The tilt motor of a drone's camera gimbal is carried by the ends of two parallel arc plates, on their camera side. This part ties it to them. Datum: the tilt axis is y, with y = 0 at the motor's mounting face and positive away from the camera; x forward, z up.

- Arc plates: inner faces at x ±15, each 2 mm thick, with 3.1 mm holes at y 5, z ±25.
- Motor: 84 mm across, four M3 threads 7 mm deep on a 30 mm circle at 45 degrees; its screws go in from the outer side.
- The motor's 3 mm cable leaves along the axis through a rubber grommet for a 16 mm bore.
- Load: about 35 N downward in a 3 g landing, and 1 N·m of motor torque.
- The motor's axis must stay parallel to the plates.
- 60 a year, for dry outdoor use.

The axis is parallel to the plates if the motor's mounting face is square to the sides. That comes from one block with machined faces, so this is milled from 6061 flat bar: 30 mm wide to fill the gap between the plates, 64 high and 10 thick.

Its two side faces each take two M3 screws, 50 mm apart. Over that distance the 1 N·m of torque becomes a pair of 20 N forces, small for M3. In a 10 mm thickness each thread keeps 3.5 mm of metal on both sides. They are 9 mm deep, and opposite drillings end 9 mm apart.

The motor bolts through four 3.4 mm holes. M3 × 16 screws then reach 6 mm into its 7 mm threads. The 16 mm bore in the middle takes the cable's grommet and still leaves 5 mm to the motor's holes. The block is 7 mm longer than the side screws at each end.

CAD program (CadQuery, mm):

```python
"""Motor holder."""

import cadquery as cq

CLEAR = {2.5: 2.9, 3: 3.4, 4: 4.5}
PITCH = {2.5: 0.45, 3: 0.5, 4: 0.7, 6: 1}
GIMBAL_PCD = 30
ARC_GAP = 30
LOOM_BORE = 16
HOLDER, HOLDER_SCREW_Z, HOLDER_THREAD = (ARC_GAP, 64, 10), 25, 9


def tapped(body, face, origin, points, d, depth):
    """A blind thread, drilled three pitches deeper."""
    for bore, deep in ((d, depth), (d - PITCH[d], depth + 3 * PITCH[d])):
        body = body.faces(face).workplane(origin=origin).pushPoints(points).hole(bore, deep)
    return body


def holder():
    """A block between the arc plates' ends. z is the brief's y, with the motor's face at z = 0; y points down."""
    width, height, thick = HOLDER
    body = (
        cq.Workplane("XY")
        .box(width, height, thick, centered=(True, True, False))
        .edges("|Z")
        .fillet(2)
    )
    screws = [(-HOLDER_SCREW_Z, 0), (HOLDER_SCREW_Z, 0)]
    for face in ("<X", ">X"):
        body = tapped(body, face, (0, 0, thick / 2), screws, 3, HOLDER_THREAD)
    return body


result = (
    holder()
    .faces(">Z")
    .workplane(origin=(0, 0, 0))
    .hole(LOOM_BORE)
    .faces(">Z")
    .workplane(origin=(0, 0, 0))
    .polarArray(GIMBAL_PCD / 2, 45, 360, 4)
    .hole(CLEAR[3])
)
```
